- Centre of the turning pad frame of a vacuum glass lifter. It joins the frame to the spindle and gives the rotation latch its places. Datum: the rotation axis.
- Fills a 414 mm square opening between the frame's steel tubes.
- Spindle: 45 mm journal, passing through from behind. Its 100 mm flange bears on the rear, with six M6 screws on an 84 mm circle.
- A 220 mm plastic wear disc runs on the front, 8 mm from the flange's seat. Both faces must be flat and parallel.
- A fixed steel disc, 304 mm across, stands 2 mm in front of that running plane.
- Latch pin: 15.92 mm, at 125 mm radius, at every quarter turn. It bears over 7 mm with up to 1.43 kN.
- Spindle pull: up to 7 kN.
- 150 a year.

A plate welded in on four sides won't stay flat, yet two of its faces must be true. So I laser-cut it from S355, 10 mm thick, and machine it in the welded frame.

Only two seats are faced, each 1 mm deep: 104 mm across at the rear for the flange, and 310 mm at the front. That leaves the 8 mm asked for between them. The front seat is wider than the wear disc needs, so that the whole 304 mm fixed disc keeps its 2 mm of clearance. Four 8 mm holes on a 320 mm square hold the frame down for this work.

The bore, the M6 threads and the latch holes are also made after welding, so that it can't pull them out of place. The latch holes are 16.5 mm, loose enough for the pin to drop in. It presses on the plate with 1,430 / (15.92 x 7) = 13 MPa, so plain holes without bushes will last.

The part in build123d (millimetres):

```python
"""Index plate."""

from build123d import *

PLATE = 8
LEAD_IN = 0.8
FRAME = 516
FRAME_TUBE = 51
WINDOW = FRAME - 2 * FRAME_TUBE
INDEX_R = 125
INDEX_HOLE = 16.5
INDEX_STOPS = 4
FACE_STOCK, INDEX_SEATS = 1, (104, 310)  # seats for spindle flange and wear disc, faced after welding
FIXTURE_HOLE = 8
INDEX_FIXTURE = 320
JOURNAL = 45
FLANGE_SCREW_R = 42
FLANGE_SCREWS = 6


def rod(d, z0, z1, mode=Mode.ADD):
    with Locations((0, 0, (z0 + z1) / 2)):
        Cylinder(d / 2, abs(z1 - z0), mode=mode)


def bore(d, z0, z1):
    rod(d, z0, z1, Mode.SUBTRACT)


with BuildPart() as plate:
    with BuildSketch(Plane.XY.offset(-FACE_STOCK)):
        RectangleRounded(WINDOW, WINDOW, 6)
    extrude(amount=PLATE + 2 * FACE_STOCK)
    bore(INDEX_SEATS[0], -FACE_STOCK, 0)
    bore(INDEX_SEATS[1], PLATE, PLATE + FACE_STOCK)
    Hole(JOURNAL / 2)
    chamfer(plate.faces().filter_by(Axis.Z).sort_by(Axis.Z)[1].inner_wires()[0].edges(), LEAD_IN)
    with GridLocations(INDEX_FIXTURE, INDEX_FIXTURE, 2, 2):
        Hole(FIXTURE_HOLE / 2)
    with PolarLocations(INDEX_R, INDEX_STOPS):
        Hole(INDEX_HOLE / 2)
    with PolarLocations(FLANGE_SCREW_R, FLANGE_SCREWS):
        Hole(6 / 2)  # M6

result = plate.part
```
